- Trim for the front of a robot's open face. It covers the front of the jaw and of two pillars, round the point of a teardrop opening.
- Datum: the jaw's underside, on the middle plane.
- Behind it: the jaw, up to 87 mm wide at the base, with two horns that rise to pillars at 24 up. There the pillars lie from 30.5 to 42.5 mm to each side. The fronts lie within about 1.5 mm of one upright plane.
- An 8 g microphone clip, 8 mm high, is stuck on its front, 21 up, and needs a flat there. Its pad reaches from 33.5 to 45.5 to the right; there the clip turns back past the jaw's side.
- A camera above looks down past it. At 45 up, its view begins 7 mm in front of that plane.
- No other load. Indoors. 4,000 a year.

As trim with no load, this is a flat moulding in PC-ABS, bonded on. No screws show, and the adhesive fills the small steps behind it.

It is a V with a round point, 50 mm high and 84 wide. The bar is 14 mm deep at the point, where it hides the jaw's edge, and about 7 wide at the tips, in front of the pillars. It follows the opening, not the jaw's outline: at the jaw's underside, 18 mm of its front stays bare on each side.

At 3.5 mm thick it stays well behind the camera's view. The front edges are bevelled. From 26 mm up, the horns of the V thin out at 7.5° to 1 mm at the tips, so they end on the pillars with a step of only 1 mm. That slope begins above the microphone's clip, which reaches 25 mm, so the clip sits on a flat, but only with the inner 4 mm of its pad; the rest stands out past the rim. That leaves some 34 mm² of adhesive for its 8 g, at 2.3 kPa. Foam tape wants about 55 cm² per kilogram of lasting load, so 44 mm² here: the flat is too small. The V must be wider there: with its outline's corner at 5 mm up moved from 37 to 42 mm out, on both sides, the flat holds 7 mm of the pad, which is 58 mm², at 1.3 kPa.

The model, in CadQuery:

```python
"""Face rim. X is up, from 385 below the jaw's underside; Z is forward, from the rim's back."""

import math
import cadquery as cq


def rounded_outline(corners, z, inset=0):
    """The arcs and lines of a closed outline through corners (x, y, radius), anticlockwise, moved inward by inset."""
    points, arcs = [cq.Vector(c[0], c[1], 0) for c in corners], []
    for before, here, after, c in zip(points[-1:] + points[:-1], points, points[1:] + points[:1], corners):
        a, b = (before - here).normalized(), (after - here).normalized()
        half, convex = a.getAngle(b) / 2, math.copysign(1, b.cross(a).z)
        middle, r = (a + b).normalized(), c[2] - convex * inset
        here = here + middle * (convex * inset / math.sin(half))
        arcs.append((here + a * (r / math.tan(half)), here + middle * (r / math.sin(half) - r), here + b * (r / math.tan(half))))

    start, through, end = arcs[0]
    outline = cq.Workplane("XY", origin=(0, 0, z)).moveTo(start.x, start.y).threePointArc(through, end)
    for start, through, end in arcs[1:]:
        outline = outline.lineTo(start.x, start.y).threePointArc(through, end)
    return outline.close().val()


def both_sides(half):
    """An outline that is symmetric about X, from its corners at negative y, anticlockwise."""
    return half + [(x, -y, r) for x, y, r in half[::-1] if y]


RIM = [(380, -14, 14), (390, -37, 20), (430, -42, 2), (430, -35, 2), (408, -29, 30), (394, -10, 10)]  # up and out; it stands in front of the pillars, round the point of the teardrop
RIM_THICK = 3.5
RIM_FADE = (411, 7.5)

layers = [(0, 0), (2, 0.1), (RIM_THICK, 1.2)]  # height, inset
rim = cq.Workplane(obj=cq.Solid.makeLoft([rounded_outline(both_sides(RIM), z, inset) for z, inset in layers], True))

# recesses that the cavity forms
dent = (
    cq.Workplane("XY")
    .center(8, 0)
    .rect(26, 100)
    .extrude(5)
    .rotate((0, 0, 0), (0, 1, 0), RIM_FADE[1])
    .translate((RIM_FADE[0], 0, RIM_THICK))
)

result = rim.cut(dent)
```
